Behind the motor of a 57 mm square rod actuator, one housing carries the rear bearing and the holding brake. Distances run rearward from the case's end.

- Case bore 51 mm; joint sealed against water jets.
- Bearing 28 × 8 mm, front at 7 mm, free to float on a wave spring 1.5 mm high.
- Shaft 12 mm, with a 20 × 5 mm seal ending at 22 mm.
- Brake: 42 mm across, seated at 24 mm, three M3 screws on an 18.3 mm radius, 2.2 N m. Its leads loop round it.
- Brake socket: 5 mm stem at 20 mm radius, midway between two of those screws, meeting an angled plug 7 mm ahead of the brake's seat.
- Next housing: joint at 46.5 mm, spigot 50.96 × 5.5 mm.
- Four 5 mm tie rods on a 45.8 mm square; a 3 × 10 mm earthing pin across each joint, 16.3 mm sideways and 24.3 mm below the axis.
- One side: two 1/4-20 UNC threads 25.4 mm apart, at 4.5 mm.
- Axial load 5.5 kN; 1,000 a year.

Bearing, seal and brake all need one wall between them, so the cap is a block with a 24 mm thick front part and a cavity behind. At 1,000 a year it is milled from 6061; the spigot and bearing seat are then turned together to run true with the case.

The 28 mm bore is 16.5 mm deep, which leaves the bearing its 1.5 mm of spring room. A 20 mm bore behind takes the seal. The cavity is 51 mm across: it accepts the next spigot and leaves 4.5 mm round the brake for its leads. The wall at the flats is still 3 mm.

A 5.5 mm hole lets the socket's stem through, and a curved pocket, 8 mm wide and 7 mm deep, takes the plug and leads under the brake. The side threads are blind and 7 mm deep, so they open no path for water. The spigot's groove is 1.2 mm deep for a 1.5 mm O-ring.

The model, in CadQuery:

```python
"""End cap."""

from math import cos, radians, sin, sqrt
import cadquery as cq

FRAME = 57
PLATE_T = 11
CASE_L = 128
CAP_L = 46.5
Y_CAP = PLATE_T + CASE_L
BODY_R = 4
EDGE = 0.3
TIE_PITCH = 45.8
TIE_HOLE = 5.5
TIES = [(i * TIE_PITCH / 2, j * TIE_PITCH / 2) for i, j in ((1, 1), (-1, 1), (-1, -1), (1, -1))]
COUNTERSINK = 0.4
BORE = 51
SPIGOT_L = 5.5
SPIGOT_PLAY = 0.04
RECESS = 46
GLAND_W = 2
GLAND_DEEP = 1.2
GLAND_AT = 1.5
DOWEL = (16.3, -24.3)
DOWEL_D = 3
DOWEL_DEEP = 5.5
TAIL_BEARING_D = 28
TAIL_W = 8
SPRING_GAP, SEAL_D, SEAL_W = 1.5, 20, 5
Y_TAIL = Y_CAP + 7
WALL_T, SHAFT_HOLE = 24, 14
BRAKE_SCREW_R = 18.3
BRAKE_ANGLES = (60, 180, 300)
WIRE_HOLE = 5.5
WIRE_R = 20
WIRE_ANGLE = 240
POCKET_R, POCKET_W, POCKET_ARC, POCKET_DEEP = 21, 8, 50, 7  # room for the brake's plug and its leads
SIDE_PITCH, SIDE_Z, SIDE_D, SIDE_DEEP = 25.4, 4.5, 6.35, 7  # 1/4-20 UNC


def polar(r, angle):
    return r * cos(radians(angle)), r * sin(radians(angle))


BRAKE_SCREWS = [polar(BRAKE_SCREW_R, a) for a in BRAKE_ANGLES]


def spigot(play=SPIGOT_PLAY):
    """A housing's spigot, ahead of z = 0."""
    return [(BORE - play, -SPIGOT_L, 0.5), (BORE - play, 0)]


SPIGOT_GLAND = (BORE - 2 * GLAND_DEEP, -GLAND_AT - GLAND_W, GLAND_W)  # grooves are (diameter, z, width)
SPRING_SEAT = Y_TAIL - Y_CAP + TAIL_W + SPRING_GAP
SEAL_SEAT = SPRING_SEAT + 0.5 + SEAL_W
CAP_FRONT = [(RECESS, -SPIGOT_L, EDGE), (RECESS, 0), (TAIL_BEARING_D, 0, 0.5), (TAIL_BEARING_D, SPRING_SEAT), (SEAL_D, SPRING_SEAT, 0.5), (SEAL_D, SEAL_SEAT), (SHAFT_HOLE, SEAL_SEAT)]
CAP_REAR = [(SHAFT_HOLE, WALL_T), (BORE, WALL_T), (BORE, CAP_L, 0.8)]


def chamfered(rows, inside=False):
    """The rows as (diameter, z) points, with each chamfer drawn; a chamfer at an end runs to the end face."""
    points, face = [], 1 if inside else -1
    for k, (d, z, *cut) in enumerate(rows):
        if not cut:
            points.append((d, z))
            continue
        for near in (k - 1, k + 1):
            to_d, to_z = rows[near][:2] if 0 <= near < len(rows) else (d + face, z)
            run = sqrt(((to_d - d) / 2) ** 2 + (to_z - z) ** 2)
            points.append((d + (to_d - d) * cut[0] / run, z + (to_z - z) * cut[0] / run))
    return points


def half_section(outside, inside=None):
    """Half a turned section, solid to the axis unless it has an inside."""
    outer = chamfered(outside)
    inner = chamfered(inside, True) if inside else [(0, outer[0][1]), (0, outer[-1][1])]
    return cq.Workplane("XZ").polyline([(d / 2, z) for d, z in inner + outer[::-1]]).close()


def hollow(rows):
    """Half the section of the room that a bore takes."""
    return half_section(chamfered(rows, True))


def groove(d, z, width, deep=2):
    return half_section([(d + 2 * deep, z), (d + 2 * deep, z + width)], [(d, z), (d, z + width)])


def dowel_hole(z, way):
    """For the spring pin, in a joint face at z, drilled rearward (1) or forward (-1)."""
    hole = half_section([(DOWEL_D, z), (DOWEL_D, z + way * DOWEL_DEEP), (0.01, z + way * (DOWEL_DEEP + 0.3 * DOWEL_D))]).revolve()
    return hole.translate((*DOWEL, 0))


def countersink(d):
    return half_section([(d, -COUNTERSINK), (d + 2 * COUNTERSINK, 0)]).revolve()


BRAKE_TAP = 8.5
THREAD_PITCH = {2.5: 0.45, 3: 0.5, 5: 0.8, SIDE_D: 1.27}


def tapped(d, deep):
    """A blind tapped hole below z = 0: the thread, then the rest of the tap drill's hole."""
    core, floor = round(d - THREAD_PITCH[d], 1 if d > 3 else 2), -deep - 1.8 * THREAD_PITCH[d]
    return half_section([(0.01, floor - 0.3 * core), (core, floor), (core, -deep), (d, -deep), (d, 0)]).revolve()


part = (
    cq.Workplane("XY")
    .box(FRAME, FRAME, CAP_L, centered=(True, True, False))
    .edges("|Z")
    .fillet(BODY_R)
    .faces("|Z")
    .edges()
    .chamfer(EDGE)
    .union(half_section(spigot()).revolve())
    .cut(groove(*SPIGOT_GLAND).revolve())
    .cut(hollow(CAP_FRONT + CAP_REAR).revolve())
    .cut(cq.Workplane("XY").pushPoints(TIES).circle(TIE_HOLE / 2).extrude(CAP_L))
    .cut(cq.Workplane("XY").center(*polar(WIRE_R, WIRE_ANGLE)).circle(WIRE_HOLE / 2).extrude(WALL_T))
)

start, end = WIRE_ANGLE - POCKET_ARC / 2, WIRE_ANGLE + POCKET_ARC / 2
inner_r, outer_r = POCKET_R - POCKET_W / 2, POCKET_R + POCKET_W / 2
start_x, start_y = polar(POCKET_R, start)
end_x, end_y = polar(POCKET_R, end)
start_dx, start_dy = polar(POCKET_W / 2, start - 90)
end_dx, end_dy = polar(POCKET_W / 2, end + 90)
pocket = (
    cq.Workplane("XY", origin=(0, 0, WALL_T))
    .moveTo(*polar(inner_r, start))
    .threePointArc(polar(inner_r, WIRE_ANGLE), polar(inner_r, end))
    .threePointArc((end_x + end_dx, end_y + end_dy), polar(outer_r, end))
    .threePointArc(polar(outer_r, WIRE_ANGLE), polar(outer_r, start))
    .threePointArc((start_x + start_dx, start_y + start_dy), polar(inner_r, start))
    .close()
    .extrude(-POCKET_DEEP)
)
part = part.cut(pocket)

for x, y in BRAKE_SCREWS:
    part = part.cut(tapped(3, BRAKE_TAP).translate((x, y, WALL_T)))

for side in (-1, 1):
    for tool in (tapped(SIDE_D, SIDE_DEEP), countersink(SIDE_D)):
        part = part.cut(tool.rotate((0, 0, 0), (0, 1, 0), -90).translate((-FRAME / 2, side * SIDE_PITCH / 2, SIDE_Z)))

part = part.cut(dowel_hole(0, 1)).cut(dowel_hole(CAP_L, -1))

result = part
```
